The last link of a welding robot arm joins the sixth joint to the tool flange and houses a circuit board. Depths run from the joint housing's rim toward the tool.

- Joint output: 73.92 mm spigot, end face at 12 mm; eight radial M3 threads at 7.25 mm, from 22.5°; a 4 mm dowel standing out 3 mm at 4.2 mm, 180°. Eight M4 screw heads, 43 mm over all, stand 4 mm out of the end face.
- A foam seal bears at 2 mm. A 1.5 mm rubber band covers the screws, flush with the 84 mm joint housing.
- Board: 62 mm, on 1 mm spacers, near face at 19 mm; two M3 screws on a 54 mm circle, at 90° and 270°. Its eight lamps shine outward at 23 mm, from 22.5°, into 4 mm light pipes.
- M8x1 socket at 180° and buttons at 120° and 240°, all at 33 mm.
- Tool flange: 80 mm, face at 41 mm, 63.96 mm spigot; six M3 on 71.2 mm from 30°; 4 mm dowel at radius 36 mm, 0°. Flange sealant closes the face.
- Up to 60 N m of torque and 60 N m of tilt; low mass; IP54; 400 a year.

Two round chambers back to back, one for the joint and one for the board, make this a turned piece. 6061 keeps the arm's end light, and anodising protects it.

A 6 mm web separates the 74 mm mouth from the 64 mm board chamber. Its 48 mm opening lets the wires through and clears the joint's screw heads by 2.5 mm all round, and its tool side carries the board's spacers. The chamber's wall is 8 mm: an M3 thread in its end keeps 2.1 mm of metal inside and 2.9 mm outside, and the socket and buttons get 6.5 mm of thread behind their 1.5 mm spot faces.

Round the mouth the outside drops to 81 mm, so that the band over the sunk screw heads comes flush with the 84 mm housing, 0.5 mm proud of the body's own 83 mm. The torque puts 60 / (8 × 0.037) = 203 N on each radial screw, and the tilt up to 60 / (4 × 0.037) = 405 N at right angles to it. Together that is 453 N, or 90 MPa on an M3's 5.03 mm², which a steel screw bears with ease. A notch at 180° takes the joint's dowel, so the body fits in one position only. Eight reamed 4 mm holes hold the light pipes.

The model, in CadQuery:

```python
"""Tool body. z = 0 is the joint housing's rim, and z falls toward the tool: a depth of 12 mm is z = -12."""

import cadquery as cq

PITCH = {2: 0.4, 3: 0.5, 4: 0.7, 5: 0.8, 6: 1.0, 8: 1.25}
CLEAR = {2: 2.4, 3: 3.4, 4: 4.5, 5: 5.5, 6: 6.6, 8: 9}
SUNK_HEAD = 2.24  # ISO 10642: head over thread
SUNK_BY = 0.25
SLIP = 0.04
PIN_D = 4  # the dowels, ISO 2338
DOWEL_L = 8  # ISO 2338
LEAD_IN = 0.5
GAP = 2
BAND_T = 1.5
DOWEL_Z = -4.2
DOWEL_PROUD = 3
DOWEL_ANGLE = 180

HOUSING_D = 84
SPIGOT_D = 74
SPIGOT_H = 12
SPIGOT_SCREWS = (3, 8, 8)  # thread, length, count
SEAT_D = HOUSING_D - 2 * BAND_T
SCREW_Z = -(GAP + SPIGOT_H + 0.5) / 2

TOOL_D = 80
TOOL_BORE = 64
TOOL_LEDGE = (48, -18)  # bore and face
TOOL_END_Z = -41
TOOL_PCD = 71.2
TOOL_BOARD_PCD = 54
LIGHT_Z = -23
LIGHT_D = 4
LIGHTS = 8
TOOL_SOCKET_Z = -33
TOOL_SOCKET_X = 38.5
BUTTON_ANGLES = (120, 240)  # one frees the arm for leading by hand, one records a point


def turned(tool, angles):
    """Copies of a cutter, turned about the body's axis."""
    return cq.Workplane().newObject([tool.val().rotate((0, 0, 0), (0, 0, 1), angle) for angle in angles])


def round_about(tool, count):
    """Copies of a cutter round a barrel."""
    return turned(tool, [360 * (k + 0.5) / count for k in range(count)])


def blind_hole(d, depth, drill_d, drill_depth):
    """A tapped or reamed hole that rises from the origin, with the drill's point at its end."""
    return (
        cq.Workplane("XZ")
        .polyline([(0, -0.3), (d / 2, -0.3), (d / 2, depth), (drill_d / 2, depth),
                   (drill_d / 2, drill_depth), (0, drill_depth + 0.3 * drill_d)])
        .close()
        .revolve(360, (0, 0, 0), (0, 1, 0))
    )


bore, ledge = TOOL_LEDGE
body = (
    cq.Workplane("XZ")
    .polyline([
        (bore / 2, ledge),
        (TOOL_BORE / 2, ledge),
        (TOOL_BORE / 2, TOOL_END_Z + LEAD_IN),
        (TOOL_BORE / 2 + LEAD_IN, TOOL_END_Z),
        (TOOL_D / 2 - LEAD_IN, TOOL_END_Z),
        (TOOL_D / 2, TOOL_END_Z + LEAD_IN),
        (TOOL_D / 2, ledge),
        ((HOUSING_D - 1) / 2, ledge + 2),
        ((HOUSING_D - 1) / 2, -SPIGOT_H - 0.5),
        (SEAT_D / 2, -SPIGOT_H - 0.5),
        (SEAT_D / 2, -GAP),
        (SPIGOT_D / 2 + LEAD_IN, -GAP),
        (SPIGOT_D / 2, -GAP - LEAD_IN),
        (SPIGOT_D / 2, -SPIGOT_H),
        (bore / 2, -SPIGOT_H),
    ])
    .close()
    .revolve(360, (0, 0, 0), (0, 1, 0))
)

# The joint's dowel enters it, so the body goes on in one position only
notch_r = (PIN_D + SLIP) / 2
notch = (
    cq.Workplane("YZ", origin=(SPIGOT_D / 2 - 0.5, 0, DOWEL_Z - 0.3))
    .moveTo(-notch_r, PIN_D)
    .lineTo(-notch_r, 0)
    .threePointArc((0, -notch_r), (notch_r, 0))
    .lineTo(notch_r, PIN_D)
    .close()
    .extrude((SEAT_D - SPIGOT_D) / 2 + 1)
)
body = body.cut(turned(notch, [DOWEL_ANGLE]))

# Tapped holes in the end face
end_screw = blind_hole(3, 7, 3 - PITCH[3], 7 + 2.5 * PITCH[3]).translate((TOOL_PCD / 2, 0, TOOL_END_Z))
body = body.cut(turned(end_screw, [30 + 60 * k for k in range(6)]))

# Tapped holes for the board, through the ledge
board_screws = (
    cq.Workplane("XY", origin=(0, 0, ledge - 0.3))
    .pushPoints([(0, TOOL_BOARD_PCD / 2), (0, -TOOL_BOARD_PCD / 2)])
    .circle(3 / 2)
    .extrude(6.5 + 0.3)
)
body = body.cut(board_screws)

# The socket and the buttons, each in a spot face
socket = (
    cq.Workplane("YZ", origin=(TOOL_D / 2 - 10, 0, TOOL_SOCKET_Z))
    .circle(8 / 2)
    .extrude(10 + 0.3)
    .union(
        cq.Workplane("YZ", origin=(TOOL_SOCKET_X, 0, TOOL_SOCKET_Z))
        .circle(12 / 2)
        .extrude(TOOL_D / 2 - TOOL_SOCKET_X + 0.3)
    )
)
body = body.cut(turned(socket, [180, *BUTTON_ANGLES]))

# The lights
light = cq.Workplane("YZ", origin=(TOOL_D / 2 - 9, 0, LIGHT_Z)).circle(LIGHT_D / 2).extrude(9 + 0.3)
body = body.cut(round_about(light, LIGHTS))

# The radial screws that hold a joint's output flange in the next link
thread, _, count = SPIGOT_SCREWS
clear = CLEAR[thread]
sink = round(SUNK_HEAD * thread + 2 * SUNK_BY, 2)
port_depth = (SEAT_D - SPIGOT_D) / 2 + 1
port = (
    cq.Workplane("XY", origin=(SEAT_D / 2, 0, SCREW_Z))
    .polyline([(0.3, 0), (0.3, sink / 2 + 0.3), ((clear - sink) / 2, clear / 2),
               (-port_depth, clear / 2), (-port_depth, 0)])
    .close()
    .revolve(360, (0, 0, 0), (1, 0, 0))
)
body = body.cut(round_about(port, count))

# The tool's dowel
dowel_depth = DOWEL_L - DOWEL_PROUD
dowel = blind_hole(PIN_D, dowel_depth, PIN_D - 0.1, dowel_depth + 0.5)
body = body.cut(dowel.translate((TOOL_PCD / 2 + 0.4, 0, TOOL_END_Z)))

result = body
```
